This link joins a robot's shoulder bend to its upper-arm roll, hides all cables and works beside people; 120 a year. With the bend axis as z and the limb along x, it screws to a turning reducer face at z 57 (110 mm across, eight M5 on a 100 mm circle, one 5 mm pin, a 26 mm cable tube in the middle) and swings ±110 degrees over a barrel of 78 mm radius that ends at z 47; at the far end it holds a drive on the x axis, with a 110 mm flange seated at x 211, eight M4 on a 102 mm circle and a body 92 mm across that reaches back to x 138 with plugs behind it. The next link starts at x 245.5 and is 138 mm across; the peak torques are 360 N m at the bend and 190 N m at the roll.

The link has to lie on top of a barrel at one end and enclose a drive at the other, so it begins as a flat paddle and flows into a round tube. For 120 a year I sand-cast it in A356 round a core, with 4 mm walls. Milled from solid, it would start as a block of about 25 kg.

Only the joints, the cover's seat with its two screw holes, a thread for a cable clip and an M3 thread in the web for a cable-tie post are machined. A faced pad runs 0.6 mm above the barrel, and a recess takes the reducer's face behind a 7 mm web with the screws and the pin. Below the paddle the tube starts about 99 mm from the axis, which keeps it off the barrel as it swings. At the far end a ring 11 mm thick holds the drive, and the casting stops at x 244.9, 0.6 mm before the next link.

An opening 114 by 192 mm in the top lets a hand reach the screws and the plugs. It lies in a milled pocket for a cover. Outer edges are rounded by 5 mm for the people nearby.

CAD program (CadQuery, mm):

```python
"""Upper arm, screwed to the output of the module m."""

import math
import cadquery as cq

LIMB = 400  # from this bend axis to the next one along the arm
ROLL_BACK = 150  # the roll drive's output face, before the next bend axis
BARREL_Z = 41  # front of the fixed ring of the reducer at the bend
CLEAR = {2.5: 2.9, 3: 3.4, 4: 4.5, 5: 5.5, 6: 6.6, 8: 9, 10: 11, 12: 13.5, 16: 17.5}
PLAY = 0.07
TIGHT = 0.01
LARGE = dict(housing_r=45, tube_r=11)
HOUSING_FLANGE = 5
BOLTS = 8
DOWEL_AT = 90
M32 = dict(height=42, ring_h=26, out_r=55, out_bolt_r=50, flex_r=41, screw=5, web=7)
M25 = dict(height=34, ring_r=55, ring_bolt_r=51, screw=4)
SEAT_RING, SEAT_PILOT = 11, 4  # the ring in a casting that a module is screwed to
ROLL25 = dict(band=8.6)
COLLAR_LAND = 0.2
JOINT_GAP = 0.6
WALL = 4
PADDLE_ROWS = ((0, 80, -30, 99, 2.5, 10, 40), (22, 79, -36, 99, 2.5, 10, 38), (105, 70, -66, 97, 2.2, 6, 8), (150, 75, -77, 93, 2.1, 3.1, -4),
               (195, 77, -78, 81, 2, 2.2, -2), (225, 73, -73, 73, 2, 2, 0), (247, 69, -69, 69, 2, 2, 0))
NECK_Z = 47
PADDLE_THROAT = (49, 99, 170, 22, 14)
PADDLE_PAD = 72
PAD_H = 1.4
EDGE = 5
LID_Z, LID_END, LID_OPENING, LID_SCREWS = 87, 158, (57, 78), ((70, 55), (70, -55))
PADDLE_PORT = (192, 75, 20)


def turned(points, z=0):
    """A profile (r, z) revolved about the Z axis."""
    return cq.Workplane("XZ", origin=(0, 0, z)).polyline(points).close().revolve(360, (0, 0, 0), (0, 1, 0))


def oblong(r, x1, z0, z1):
    return cq.Workplane("XY", origin=(x1 / 2, 0, z0)).slot2D(x1 + 2 * r, 2 * r).extrude(z1 - z0)


def flank(x, half, keel, crown, below, above, widest, side=1):
    """One side of a row's section, from keel to crown."""
    fine, spans = [], 18
    for k in range(401):
        across, up = math.sin(k * math.pi / 400) * (0 < k < 400), -math.cos(k * math.pi / 400)
        power, reach = (2 / above, crown - widest) if up > 0 else (2 / below, keel - widest)
        fine.append((x, side * half * across ** power, widest + reach * abs(up) ** power))
    run = [0]
    for a, b in zip(fine, fine[1:]):
        run.append(run[-1] + math.dist(a, b))
    points = [fine[0]]
    for k in range(1, spans):
        s = run[-1] * k / spans
        i = sum(r <= s for r in run) - 1
        points.append([a + (b - a) * (s - run[i]) / (run[i + 1] - run[i]) for a, b in zip(fine[i], fine[i + 1])])
    points.append(fine[-1])
    ways = [cq.Vector(0, way * side * run[-1] / spans, 0) for way in (1, -1)]
    return cq.Edge.makeSpline([cq.Vector(*p) for p in points], tangents=ways, parameters=list(range(spans + 1)), scale=False)


def even(rows, count=18):
    """Rows at even steps, on curves that pass through the given ones and never overshoot them."""
    steps = [abs(b[0] - a[0]) for a, b in zip(rows, rows[1:])]
    rates = [[(v - u) / h for u, v in zip(a, b)] for a, b, h in zip(rows, rows[1:], steps)]
    slopes = [rates[0], *([2 * p * q / (p + q) if p * q > 0 else 0 for p, q in zip(a, b)] for a, b in zip(rates, rates[1:])), rates[-1]]
    out = []
    for i in range(count):
        s, k = i * sum(steps) / (count - 1), 0
        while k < len(steps) - 1 and s > steps[k]:
            s, k = s - steps[k], k + 1
        t, h = s / steps[k], steps[k]
        out.append([(1 + 2 * t) * (1 - t) ** 2 * a + t * (1 - t) ** 2 * h * p + t * t * (3 - 2 * t) * b + t * t * (t - 1) * h * q
                    for a, b, p, q in zip(rows[k], rows[k + 1], slopes[k], slopes[k + 1])])
    return out


def inset(rows, wall):
    """The rows of the room behind a wall."""
    out = []
    for k, (x, half, keel, crown, below, above, widest) in enumerate(rows):
        a, b = rows[max(k - 1, 0)], rows[min(k + 1, len(rows) - 1)]
        side, low, high = (wall * math.hypot(1, (b[i] - a[i]) / (b[0] - a[0])) for i in (1, 2, 3))
        fullness = [1 / (0.5 - math.log2((half * 2 ** (0.5 - 1 / n) - wall) / (half - wall))) for n in (below, above)]
        out.append((x, half - side, keel + low, crown - high, *fullness, widest))
    return out


def hull(rows, wall=0):
    """A link's body: lofted from x = 0, where it is closed by turning the first section about the bend axis."""
    sections = inset(even(rows), wall)
    loft = cq.Solid.makeLoft([cq.Wire.assembleEdges([flank(*row), flank(*row, side=-1)]) for row in sections])
    profile = flank(*sections[0])
    axis = cq.Edge.makeLine(profile.endPoint(), profile.startPoint())
    nose = cq.Solid.revolve(cq.Wire.assembleEdges([profile, axis]), [], 180, cq.Vector(0, 0, 0), cq.Vector(0, 0, 1))
    skin = [f for f in nose.Faces() if f.geomType() == "REVOLUTION"]
    skin += [f for f in loft.Faces() if abs(f.Center().x) > 0.01]
    return cq.Workplane(obj=cq.Solid.makeSolid(cq.Shell.makeShell(skin)))


def sheer(body):
    """The edges where sculpted faces meet plain ones, but for those of a square end."""
    sculpted = [f.Edges() for f in body.faces().vals() if f.geomType() in ("BSPLINE", "REVOLUTION")]
    return body.edges().filter(
        lambda e: sum(any(e.isSame(other) for other in edges) for edges in sculpted) == 1 and e.BoundingBox().xlen > 0.5)


def paddle_body(rows, throat, wall=0):
    under, back, bulge, radius, lean = throat
    top = under + 1.5 * wall
    hollow = (
        turned([(bulge - wall, top), (bulge - wall - lean, -130), (420, -130), (420, top)])
        .faces(">Z").edges(cq.selectors.RadiusNthSelector(0)).fillet(radius + wall)
        .rotate((0, 0, 0), (0, 0, 1), 90)
        .translate((back + bulge, 0, 0))
    )
    body = hull(rows, wall).cut(hollow)
    return body if wall else sheer(body).fillet(EDGE)


bend_z = BARREL_Z - (M32["ring_h"] - M32["height"])
roll_x = LIMB - ROLL_BACK
seat_x = roll_x - M25["height"] - HOUSING_FLANGE
LIMB_END = roll_x - ROLL25["band"] / 2 - COLLAR_LAND - JOINT_GAP
pad_z = PADDLE_THROAT[0] - PAD_H
web, out_r = M32["web"], M32["out_r"]
port_x, port_y, port_z = PADDLE_PORT

# The room inside, less the bosses that stand in it
output_boss = turned([(0, -15), (out_r + 12, -15), (out_r + 5, web + 1.5), (0, web + 1.5)], bend_z)
seat_ring = (
    cq.Workplane("YZ", origin=(seat_x - SEAT_RING, 0, 0))
    .circle(120).circle(LARGE["housing_r"]).extrude(SEAT_RING + SEAT_PILOT)
)
side_boss = cq.Workplane("XZ", origin=(port_x, port_y + 5, port_z)).circle(7).extrude(16)
screw_posts = (
    cq.Workplane("XY", origin=(0, 0, 40))
    .pushPoints([(x, y + math.copysign(10, y)) for x, y in LID_SCREWS])
    .slot2D(32, 12, 90).extrude(LID_Z - 12 - 40)
)
limb_room = (
    paddle_body(PADDLE_ROWS, PADDLE_THROAT, WALL)
    .cut(oblong(90 + WALL, LID_END - 90, LID_Z - WALL, 120 - WALL))
    .cut(output_boss)
    .cut(seat_ring)
    .cut(side_boss)
    .cut(screw_posts)
)

part = (
    paddle_body(PADDLE_ROWS, PADDLE_THROAT)
    .union(cq.Workplane("XY", origin=(0, 0, pad_z)).circle(PADDLE_PAD).extrude(3))
    .cut(oblong(90, LID_END - 90, LID_Z, 120))  # where the paddle's cover lies
    .cut(limb_room)
    .cut(oblong(LID_OPENING[0], LID_OPENING[1], LID_Z - WALL - 1, LID_Z + 1))
    .cut(cq.Workplane("YZ", origin=(LIMB_END, 0, 0)).rect(200, 200).extrude(300 - LIMB_END))
)

# The recess that takes a reducer's output, the cable way, and the spot face under the screws
way, pilot, spot = LARGE["tube_r"] + 4, out_r + PLAY, out_r + 1
recess = pad_z - bend_z
part = part.cut(turned([(0, recess), (pilot + 0.5, recess), (pilot, recess + 0.5), (pilot, 0), (way, 0), (way, web),
                        (spot, web), (spot, web + 3), (0, web + 3)], bend_z))

# The seat of the roll module
part = (
    part
    .cut(cq.Workplane("YZ", origin=(seat_x - SEAT_RING - 1, 0, 0)).circle(LARGE["housing_r"] + 2).extrude(SEAT_RING + 1))
    .cut(cq.Workplane("YZ", origin=(seat_x, 0, 0)).circle(M25["ring_r"] + PLAY).extrude(roll_x + 5 - seat_x))
    .cut(cq.Workplane("YZ", origin=(seat_x - SEAT_RING, 0, 0))
         .polarArray(M25["ring_bolt_r"], 180 / BOLTS, 360, BOLTS).circle(M25["screw"] / 2).extrude(SEAT_RING))
)

# In whatever is screwed to a reducer's output: the bolt circle, the press fit of the dowel, and the tie post
output = cq.Workplane("XY", origin=(0, 0, bend_z))
part = (
    part
    .cut(output.polarArray(M32["out_bolt_r"], 180 / BOLTS, 360, BOLTS).circle(CLEAR[M32["screw"]] / 2).extrude(web))
    .cut(output.polarArray(M32["out_bolt_r"], DOWEL_AT, 360, 1).circle(M32["screw"] / 2 - TIGHT).extrude(web))
    .cut(output.polarArray(M32["flex_r"] - 3, 12, 360, 1).circle(3 / 2).extrude(web))
)

# A thread for the user's cable clips, closed by a screw
port = cq.Workplane("XZ", origin=(port_x, port_y + 2, port_z))
part = part.cut(port.circle(8 / 2).extrude(5)).cut(port.circle(4 / 2).extrude(13))

# The lid's screws, from below, and the sockets over them
neck = cq.Workplane("XY", origin=(0, 0, NECK_Z)).pushPoints(LID_SCREWS)
sockets = cq.Workplane("XY", origin=(0, 0, LID_Z)).pushPoints(LID_SCREWS)
part = (
    part
    .cut(neck.circle(CLEAR[3] / 2).extrude(LID_Z - NECK_Z))
    .cut(neck.circle(6.5 / 2).extrude(LID_Z - 17 - NECK_Z))
    .cut(sockets.circle(9 / 2).extrude(-13))
)

result = part
```
